A moulded block slides 16 mm up and down on the face of a fixed plastic wall each time a pump's tube is changed. Two of these parts, one at each side, ride in slots through the wall and keep the block from tipping away from it.

- Wall: 4 mm thick. Slot: upright, 6.4 mm wide in front and 6.3 mm behind.
- Block: a flat boss in front of the slot, with a pilot hole for a 2.9 mm tapping screw. The screw comes from behind, with a 5.5 mm head, and must be done up tight.
- Behind the wall, nothing may reach further than 6.5 mm from the screw's axis.

The tube pushes the block with 40 N, 15 mm in front of the link that holds it down; that pulls on each part with about 10 N. The block should slide freely with no more than 0.2 mm of rock through the wall. Ethanol may reach it. 4,000 a year.

The screw must be tight while the block stays free, so the part is a spacer as well as a guide. Its 6 mm body is 4.14 mm long, against a wall of 4. The screw clamps it hard on the boss, and 0.07 mm of play remains on each side of the wall, within the 0.2 allowed.

A flange 11 mm across and 1.5 mm thick bears on the back of the wall. It overlaps the slot by more than 2 mm on each side, plenty for 10 N, and its 5.5 mm radius stays inside the room. The body has about 0.3 mm to spare in the narrow end of the slot, so it never binds there.

I turn it from 303 bar, which cuts cleanly and doesn't rust. Body, flange and the 3.2 mm hole come from one chucking, so the flange is square to the hole. That matters, as a tilted flange would use up the small play.

CAD program (FreeCAD, mm):

```python
"""Slide bush."""

import FreeCAD as App
import Part
from FreeCAD import Vector

BASE_WALL = 4
SLIDE_D = 6
SLIDE_PLAY = 0.07


def turned(*outline):
    """A round piece from its outline of (diameter, z)."""
    points = [Vector(d / 2, 0, z) for d, z in outline]
    profile = Part.Face(Part.makePolygon(points + points[:1]))
    return profile.revolve(Vector(0, 0, 0), Vector(0, 0, 1), 360)


BUSH_L, BUSH_FLANGE = BASE_WALL + 2 * SLIDE_PLAY, (11, 1.5)

d, t = BUSH_FLANGE

result = turned((3.2, 0), (SLIDE_D, 0), (SLIDE_D, BUSH_L), (d, BUSH_L), (d, BUSH_L + t), (3.2, BUSH_L + t))
Part.show(result)
```
